Where the 7 mm stainless push rod leaves its guide tube, we need a small bearing that also acts as the outer end stop. The tube's mouth is bored to 15 mm, with a shoulder 3.7 mm from the end. A circlip, 12.3 mm inside, holds the part from the front; its inner face is 2.2 mm from the end.

The rod slides at up to 80 mm/s. The customer guides the load, so there is no rated side force. At full stroke a plastic slider on the rod comes up against the part from behind, with about 210 N during homing. The rod is greased, the place is dry, and nothing needs sealing. Please allow for 10,000 a year.

With no side load, this is a plain disc that steadies the rod. Acetal runs well on steel and moulds cheaply, with no machining afterwards.

It is 1.5 mm thick, which fills the space between shoulder and circlip. The stop force tries to punch it through the circlip: 210 N over a ring 12.3 mm across and 1.5 mm thick is 3.6 MPa of shear, so that is enough.

The bore is 7.2 mm. With 0.2 mm of play on the rod and 0.1 mm in the mouth, the bush doesn't fight the slider for the rod's position. The edges of one face are chamfered 0.3 mm. A flat cuts 0.5 mm off the rim, and the gate goes there, so its scar can't touch the 15 mm seat.

The model, in CadQuery:

```python
"""Front bush. z = 0 is the face against the circlip, 2.2 mm from the tube's end; +z points into the tube, so the chamfered face meets the shoulder."""

import cadquery as cq

LEAD_IN = 0.3
BUSH_D, BUSH_BORE, BUSH_T = 14.9, 7.2, 1.5
BUSH_FLAT = 0.5  # a flat on its rim keeps the gate's scar off the seat

bush = (
    cq.Workplane("XY")
    .circle(BUSH_D / 2)
    .circle(BUSH_BORE / 2)
    .extrude(BUSH_T)
    .faces(">Z")
    .edges()
    .chamfer(LEAD_IN)
)
flat = (
    cq.Workplane("YZ")
    .workplane(offset=BUSH_D / 2 - BUSH_FLAT)
    .rect(BUSH_D, 4 * BUSH_T)
    .extrude(2 * BUSH_FLAT)
)

result = bush.cut(flat)
```
